A drone's two-bladed rotor, turning anticlockwise seen from above at up to 3,800 rpm, needs 46 N of lift from each of these blades; 600 are made a year. The blade folds on a pivot 28 mm from the rotor's axis, where a metal bush 14 mm across and 8 mm high, with a groove 13 mm across and 2 mm wide at mid-height, is to be held fast. The next rotor leaves room to 390 mm from the axis. The hub's boss stands beside the blade's inner end, out to 15 mm radius; the hub's ear lies 0.5 mm below the bush and its clamp plate 1.1 mm above it. Below the bush's underside the motor lies 9 mm down out to 47 mm radius, and the arm 43 mm down from 72 mm outward. It flies in rain and sun.

At this volume a mould pays, and PA6-GF30 gives the stiffness while flowing round the bush, so the groove locks it in place.

The tip is at 374 mm. The chord grows to 72 mm at 106 mm radius and falls to 25 mm at the tip, while the pitch drops from 21 to 6.5 degrees. The underside of each section is flat. Nylon is softer than a laminate, so the blade stays 5.3 mm thick, measured upright, out to 165 mm radius and thins to 1.8 mm; square to the underside it is 4.9 mm where the pitch is 21 degrees. The thickest part lies 22% behind the leading edge, which brings the mass forward against flutter. Both edges have 0.8 mm lands that fill in the mould.

A blade of about 65 g pulls 1.7 kN at full speed. The eye is 25 mm across and runs into a full shank without a notch, and its raised collar leans 1.5 mm toward the loaded inner side. Glass-filled nylon can crack from a sharp corner at the collar's foot, so a radius of 0.4 mm runs all round it, above and below; the 0.45 mm step under the eye and the 0.48 mm ledge on its inner side leave room for little more. Flutter speed still needs a spin test.

The part in CadQuery (millimetres):

```python
"""Blade CCW. From its pivot, on the underside of its eye; x runs out and the leading edge is at +y."""

import math
import cadquery as cq

PIVOT_AT = 28
ROOT_T = 8
EYE_R = 12.5
EYE_BUSH_D, EYE_GROOVE = 14, (13, 2)  # the eye is moulded round a metal bush; its groove's diameter and width
EYE_COLLAR, GATE = (10.5, 1.5), (3.5, 4)  # the collar round the bush, and how far it leans to the loaded side; the gate's width and height
COLLAR_FOOT_R = 0.4  # where the collar meets the eye, above and below, against cracks; the step below is 0.45 high
BLADE_EDGE = 0.8  # land at both edges
FOIL = ((0.002, 0), (0.03, 0.5), (0.1, 0.88), (0.22, 1), (0.48, 0.64), (0.76, 0.2), (0.998, 0))  # share of the chord, share of the thickness; the mass lies forward, against flutter
SHANK = ((0.002, 0), (0.04, 0.6), (0.16, 0.94), (0.4, 1), (0.76, 0.97), (0.95, 0.64), (0.998, 0))  # the full section that the foil grows from
BLADE = [  # radius, leading edge, chord, height of the leading edge, pitch angle, thickness, share of the shank's section
    (28, EYE_R - 0.1, 2 * EYE_R - 0.2, 0.5, 0, 5.6, 1),  # the shank flares to the eye's width and leaves it without a notch
    (42, 10, 20, 0.5, 0, 5.6, 1),
    (56, 13, 26, 2, 6, 5.5, 0.7),
    (72, 18, 42, 6, 15, 5.4, 0.2),
    (90, 19, 61, 7, 20, 5.3, 0),
    (106, 19, 72, 7, 21, 5.3, 0),
    (124, 18.8, 68, 6.5, 19, 5.3, 0),
    (165, 18, 58, 5, 15, 5.3, 0),
    (240, 16.5, 46, 3.5, 10.5, 4.8, 0),
    (310, 15, 35, 2.5, 8, 3.4, 0),
    (374, 14, 25, 2, 6.5, 1.8, 0),
]
EYE_BUSH_OUT = [(EYE_BUSH_D, 0), (EYE_BUSH_D, (ROOT_T - EYE_GROOVE[1]) / 2), (EYE_GROOVE[0], (ROOT_T - EYE_GROOVE[1]) / 2), (EYE_GROOVE[0], (ROOT_T + EYE_GROOVE[1]) / 2),
                (EYE_BUSH_D, (ROOT_T + EYE_GROOVE[1]) / 2), (EYE_BUSH_D, ROOT_T)]


def polar(radius, angle):
    return radius * math.cos(math.radians(angle)), radius * math.sin(math.radians(angle))


def blade_rows():
    """The blade's table at close steps, on curves that pass through its rows and never overshoot them."""
    steps = [b[0] - a[0] for a, b in zip(BLADE, BLADE[1:])]
    rates = [[(v - u) / h for u, v in zip(a, b)] for a, b, h in zip(BLADE, BLADE[1:], steps)]
    slopes = [rates[0], *([2 * p * q / (p + q) if p * q > 0 else 0 for p, q in zip(a, b)] for a, b in zip(rates, rates[1:])), rates[-1]]
    rows = []
    for k, h in enumerate(steps):
        count = 2 if h < 30 else 3
        for t in (i / count for i in range(count)):
            rows.append([(1 + 2 * t) * (1 - t) ** 2 * a + t * (1 - t) ** 2 * h * p + t * t * (3 - 2 * t) * b + t * t * (t - 1) * h * q
                         for a, b, p, q in zip(BLADE[k], BLADE[k + 1], slopes[k], slopes[k + 1])])
    return [*rows, BLADE[-1]]


def blade_face(row, share, lift=0.0):
    """(y, z) on the blade's flat pressure face at a share of the chord from the leading edge."""
    _, lead, chord, height, pitch, *_ = row
    across, down = polar(chord * share, pitch)
    return lead - across, height - down + lift


def gate_section():
    """Where the gate is cut off, on the eye's inner side; it stands on the parting."""
    width, height = GATE
    top = width / 2 - height / math.tan(math.radians(85))
    return (
        cq.Workplane("YZ", origin=(-EYE_R - 0.1, 0, BLADE[0][3] + BLADE_EDGE / 2))
        .polyline([(-width / 2, 0), (width / 2, 0), (top, height), (-top, height)])
        .close()
    )


sections = []
for row in blade_rows():
    section = [[a + row[6] * (b - a) for a, b in zip(foil, shank)] for foil, shank in zip(FOIL, SHANK)]
    back = [blade_face(row, share, BLADE_EDGE + rise * (row[5] - BLADE_EDGE)) for share, rise in section]
    sections.append(
        cq.Workplane("YZ", origin=(row[0] - PIVOT_AT, 0, 0))
        .spline(back)
        .lineTo(*blade_face(row, 1))
        .lineTo(*blade_face(row, 0))
        .close()
        .val()
    )
blade = cq.Workplane(obj=cq.Solid.makeLoft(sections))

# the collar's foot is rounded before the eye joins the shank
collar_x = -EYE_COLLAR[1]
eye = (
    cq.Workplane(obj=cq.Solid.makeCone(EYE_R, EYE_R - 0.1, BLADE[0][5] + 0.1, pnt=cq.Vector(0, 0, BLADE[0][3] - 0.05)))
    .union(cq.Workplane(obj=cq.Solid.makeCone(EYE_COLLAR[0], EYE_COLLAR[0] - 0.1, ROOT_T, pnt=cq.Vector(collar_x, 0, 0))))
    .edges(cq.selectors.BoxSelector((collar_x - 1, -1, 0.1), (collar_x + 1, 1, ROOT_T - 0.1)))
    .fillet(COLLAR_FOOT_R)
)

bush = (
    cq.Workplane("XZ")
    .polyline([(0, 0), *((d / 2, z) for d, z in EYE_BUSH_OUT), (0, ROOT_T)])
    .close()
    .revolve(360, (0, 0, 0), (0, 1, 0))
)

result = blade.union(eye).union(gate_section().extrude(1)).cut(bush)
```
